This is the barrel of a water cannon's nozzle, for 40 L/s at 8 bar. Zero is the shoulder that its rear end meets; forward is positive.

- It screws onto a 2.5 inch NH male thread, from 6 to 26, with a 2.4 mm hose gasket ahead of that. It must come off with a hook spanner.
- A spoked disc, 69 × 16, sits from 28 to 44. It holds a central stem and is pulled forward with 2.6 kN.
- On the stem stands a conical baffle, 20 mm across at 220 and 78 at 240. Water leaves between it and the barrel.
- A spray sleeve, bore 90.15, covers 136 to 242 and slides 25 forward, sealed against water. An M5 screw at 180 guides it by a slot.
- An actuator's collar, bore 102.1, sits from 36 to 48.7 and needs a stop at its rear.
- Dirty water, knocks. 60 a year.

All the fits lie round one axis, so I turn the barrel from 6061-T6 hollow bar and hard anodise it against dirty water.

The mouth sets the flow. At 8 bar water leaves at 40 m/s, so 40 L/s needs 1,000 mm² of jet. The bore is 64 mm and opens to 82 at the front edge, at 236. There it stands 4.4 mm from the baffle's cone, a ring of about 1,100 mm². That allows for the jet narrowing by a tenth, which a flow test must confirm.

Outside, the barrel steps down from 113 to 102 and then 90 mm. The first step stops the collar and the last part carries the sleeve, with an O-ring groove near the mouth. The disc pulls against a ledge 2.5 mm wide, at about 5 MPa.

The guide screw's thread is blind, 7.5 deep in 13 mm of wall, so it cannot leak. Four milled slots take the spanner.

CAD program (FreeCAD, mm):

```python
"""Nozzle body. z runs forward; the brief's zero, the barrel's rear end, lies at z = 14."""

import FreeCAD as App
import Part
from FreeCAD import Vector
from math import radians, tan

PITCH = {3: 0.5, 4: 0.7, 5: 0.8, 6: 1, 8: 1.25, 10: 1.5, 12: 1.75, 16: 2}
TAP_DRILL = {3: 2.5, 4: 3.3, 5: 4.2, 6: 5, 8: 6.8, 10: 8.5, 12: 10.2, 16: 14}


def radial(d, z, angles):
    """Places on a cylinder, looking outward."""
    outward = App.Placement(Vector(d / 2, 0, z), App.Rotation(Vector(0, 1, 0), 90))
    return [App.Placement(Vector(0, 0, 0), App.Rotation(Vector(0, 0, 1), a)) * outward for a in angles]


def ring_groove(d, root, z):
    """Rows of the groove for an O-ring of 3 about height z."""
    return [(d, z - 2), (root, z - 2), (root, z + 2), (d, z + 2)]


NOZZLE_THREAD = (77.9, 3.387)  # 2.5 inch NH
NOZZLE_Z = 14
SPIDER_Z = 42
SPIDER_T = 16
SPIDER_D = 69
NOZZLE_BORE = 64
NOZZLE_RELIEF = SPIDER_Z - 6
NOZZLE_RING = 232  # greased, and squeezed only 11% because it slides
NOZZLE_BODY = [(NOZZLE_THREAD[0], NOZZLE_Z), (113, NOZZLE_Z, 2), (113, 50, 1), (102, 50), (102, 149, 1), (90, 149), *ring_groove(90, 84.8, NOZZLE_RING), (90, 250, 1), (82, 250), (NOZZLE_BORE, 238), (NOZZLE_BORE, SPIDER_Z + SPIDER_T), (SPIDER_D + 0.1, SPIDER_Z + SPIDER_T), (SPIDER_D + 0.1, SPIDER_Z), (79, SPIDER_Z), (79, NOZZLE_RELIEF), (NOZZLE_THREAD[0], NOZZLE_RELIEF)]
GUIDE_Z = 194
SPANNER_SEATS, SPANNER_SLOT, SPANNER_DEPTH = radial(102, 97, (30, 70, 110, 150)), (28, 11), 6
GUIDE_TAP = radial(90, GUIDE_Z, (90,)), 5, 7.5


def chamfered(rows):
    """Points of a section in the XZ plane, its chamfers cut."""
    points = []
    for k, (d, z, *size) in enumerate(rows):
        here = Vector(d / 2, 0, z)
        for other in (rows[k - 1], rows[(k + 1) % len(rows)]) if size else ():
            along = Vector(other[0] / 2, 0, other[1]) - here
            along.normalize()
            points.append(here + along * size[0])
        if not size:
            points.append(here)
    return points


def revolved(rows):
    points = chamfered(rows)
    face = Part.Face(Part.makePolygon(points + [points[0]]))
    return face.revolve(Vector(0, 0, 0), Vector(0, 0, 1), 360)


def cutter(d, depth):
    """The room that one blind tapped hole takes."""
    core, end = TAP_DRILL[d], -depth - 3 * PITCH[d]
    return revolved([(0, 1), (d, 1), (d, -depth), (core, -depth), (core, end), (0, end - core / 2 / tan(radians(59)))])


def spanner_slot():
    """One slot, its length along y, standing 1 proud of its seat."""
    length, width = SPANNER_SLOT
    r, h, z = width / 2, (length - width) / 2, -SPANNER_DEPTH
    wire = Part.Wire([
        Part.LineSegment(Vector(r, -h, z), Vector(r, h, z)).toShape(),
        Part.Arc(Vector(r, h, z), Vector(0, h + r, z), Vector(-r, h, z)).toShape(),
        Part.LineSegment(Vector(-r, h, z), Vector(-r, -h, z)).toShape(),
        Part.Arc(Vector(-r, -h, z), Vector(0, -h - r, z), Vector(r, -h, z)).toShape(),
    ])
    return Part.Face(wire).extrude(Vector(0, 0, SPANNER_DEPTH + 1))


body = revolved(NOZZLE_BODY)

slot = spanner_slot()
for place in SPANNER_SEATS:
    body = body.cut(slot.transformed(place.toMatrix()))

places, d, depth = GUIDE_TAP
for place in places:
    body = body.cut(cutter(d, depth).transformed(place.toMatrix()))

result = body
Part.show(result)
```
